Powder leaves a monitor's tilt joint sideways and has to turn into the barrel. Design the pipe between them, 120 a year.

Datum is the point where the tilt axis and the barrel's axis cross at right angles. On the tilt axis, 80 from it, stands the joint's stainless spigot. It is 80 outside, with a locating ring 67.6 across and 3 long. On the barrel's axis, also 80 away, stands a stainless threaded nipple, 80 outside and 68 inside. Both are welded on.

Dry powder passes at up to 30 kg/s and 1.6 MPa, and scours whatever it strikes. The jet's recoil of 1,900 N comes back along the barrel's axis. The shop's pipe bender has a mandrel and a wiper die.

Wear decides this piece, not strength. Pressure gives only 1.6 × 68 / 12 = 9 MPa. Recoil, 80 mm off the spigot's weld, adds 152 N·m, or about 6 MPa.

A mitred corner would put an edge and a weld where the powder strikes. One smooth bend avoids both, so the elbow is a single 90° bend of 80 mm radius that fills the whole distance between the two ends.

The pipe is 304, 80 × 6, to weld to its stainless neighbours. Its 68 bore takes the locating ring and runs on into the nipple without a step.

A radius of one diameter is tight. The outer wall thins toward 6 × 80 / 120 = 4 mm, just where the powder scours, so the thick wall is useful there. The mandrel and wiper die keep the inside from wrinkling.

The model, in build123d:

```python
"""Barrel elbow."""

from build123d import *

PIPE_D, BEND_R = 80, 80
PIPE_WALL = 6
FLOW_D = PIPE_D - 2 * PIPE_WALL
UP = (0, 0, 1)


def pipe(start, heading, toward, moves):
    """Powder pipe along straights (a length) and bends (degrees, and the turn about the pipe before it)."""
    p, h, n, path = Vector(start), Vector(heading), Vector(toward), []
    for move in moves:
        if isinstance(move, tuple):
            n = n.rotate(Axis((0, 0, 0), h), move[1])
            centre, axis = p + n * BEND_R, Axis((0, 0, 0), h.cross(n))
            path.append(Edge.make_three_point_arc(p, *(centre - n.rotate(axis, a) * BEND_R for a in (move[0] / 2, move[0]))))
            h, n = h.rotate(axis, move[0]), n.rotate(axis, move[0])
        else:
            path.append(Edge.make_line(p, p + h * move))
        p = path[-1] @ 1
    sweep(Plane(start, z_dir=heading) * Face(Wire.make_circle(PIPE_D / 2), [Wire.make_circle(FLOW_D / 2)]), Wire(path))


with BuildPart() as part:
    pipe((0, BEND_R, 0), (0, -1, 0), UP, [(90, 0)])

result = part.part
```
